Design the impelling piece of a pool robot's pump. It lifts 10 m³/h of water straight up a tube against 0.06 bar.

Heights are from the upper end of the motor shaft. The shaft is 6 mm thick over its last 13 mm, with a flat 12.5 mm long that leaves 5.5 mm, and has an M3 thread in its end; below that it is 8 mm thick. It turns at 3,000 rpm, anticlockwise seen from above, with 0.16 N·m, and 0.2 N·m at its peak. The tube's bore is 48.5 mm at −10 mm and 48.2 mm at +4 mm. Inlet slots end at −17.5 mm, and fixed vanes begin at +11 mm.

The water is chlorinated, up to 35 °C, and most of it has passed a 0.1 mm mesh. The piece must come off for service. We build 20,000 pumps a year.

High flow at low pressure suits an axial propeller. Between a 13.3 mm hub and 46.4 mm tips the water has 1,550 mm² and moves at 1.8 m/s. The blades climb 13 mm in 90 degrees, which is 52 mm a turn or 2.6 m/s, and leaves room for slip. The tips clear the tube by about 0.9 mm.

Three blades of 90 degrees leave gaps of 30 degrees between them, so seen from above none covers the next. That lets a two-part mould draw it straight, without slides. For this the hub is parallel between the blades' ends, 13.3 mm thick from −9 mm to +3 mm, and tapers only beyond, to 13 mm at its own ends. If it tapered both ways from the blades' mid-height, it would catch the steel by about 0.08 mm above each blade's low end and below its high end. Measured along the axis, the blades taper from 3 mm at the hub to 1.8 mm at the tip.

A flat in the bore takes the torque, with about 30 MPa at the 0.2 N·m peak; glass-filled PP bears that. The water's reaction, about 9 N, presses the hub down on the shaft's end. An M3 screw, sunk in the hub's top, only keeps it there. The hub ends 7 mm above the shaft, clear of the vanes.

The model, in CadQuery:

```python
"""Propeller. z = 0 is the middle of the blades, 3 mm below the upper end of the motor shaft, and +z is up; PROP_Z and SHAFT_TOP are the heights of these two places in the robot."""

import math
import cadquery as cq

PROP_Z, PROP_R, PROP_BLADES, PROP_SWEEP, PROP_RISE, SHAFT_TOP = 202, 23.2, 3, 90, 13, 205
PROP_SEAT_D = 6
PROP_FLAT = 5.5


def polar(radius, angle):
    return radius * math.cos(math.radians(angle)), radius * math.sin(math.radians(angle))


def turned(points):
    """A body of revolution about z, from (radius, height) points."""
    return cq.Workplane("XZ").polyline(points).close().revolve(360, (0, 0, 0), (0, 1, 0))


def bore(z, length, d, lead, flat):
    """A straight bore with a lead-in at its lower end; for a shaft with a flat, that lies so far out on +x."""
    beyond_flat = cq.Workplane("XY", origin=(flat + 0.03, 0, z - 1)).box(9 - flat - 0.03, 18, length + 2, centered=(False, True, False))
    return (
        cq.Workplane("XY", origin=(0, 0, z))
        .circle(d / 2)
        .extrude(length)
        .cut(beyond_flat)
        .union(turned([(0, z), (d / 2 + 0.4, z), (d / 2, z + lead), (0, z + lead)]))
    )


def blade_sweep(half, inner=5.5, outer=PROP_R):
    """A stretch of left-hand screw surface, half as thick to each side of a blade's middle: turning anticlockwise, seen from above, it lifts the water."""
    sections = []
    for k in range(7):
        angle = PROP_SWEEP * (k / 6 - 0.5)
        z = -PROP_RISE * angle / PROP_SWEEP
        corners = ((inner, -half(inner)), (outer, -half(outer)), (outer, half(outer)), (inner, half(inner)))
        sections.append(cq.Wire.makePolygon([cq.Vector(*polar(r, angle), z + h) for r, h in corners], close=True))
    return cq.Workplane(obj=cq.Solid.makeLoft(sections))


seat = SHAFT_TOP - PROP_Z

# The hub is parallel between the blades' ends, where each half of the mould must pass its middle
propeller = turned([(0, -9), (6.5, -9), (6.65, -6), (6.65, 6), (6.5, 10), (4, 10), (3.9, seat + 2.5), (1.7, seat + 2.5), (1.7, seat), (0, seat)])

blade = blade_sweep(lambda r: 1.7 - 0.8 * r / PROP_R)
for k in range(PROP_BLADES):
    propeller = propeller.union(blade.rotate((0, 0, 0), (0, 0, 1), 360 * k / PROP_BLADES))

result = propeller.cut(bore(-9, 9 + seat, PROP_SEAT_D + 0.05, 4.5, PROP_FLAT - PROP_SEAT_D / 2))
```
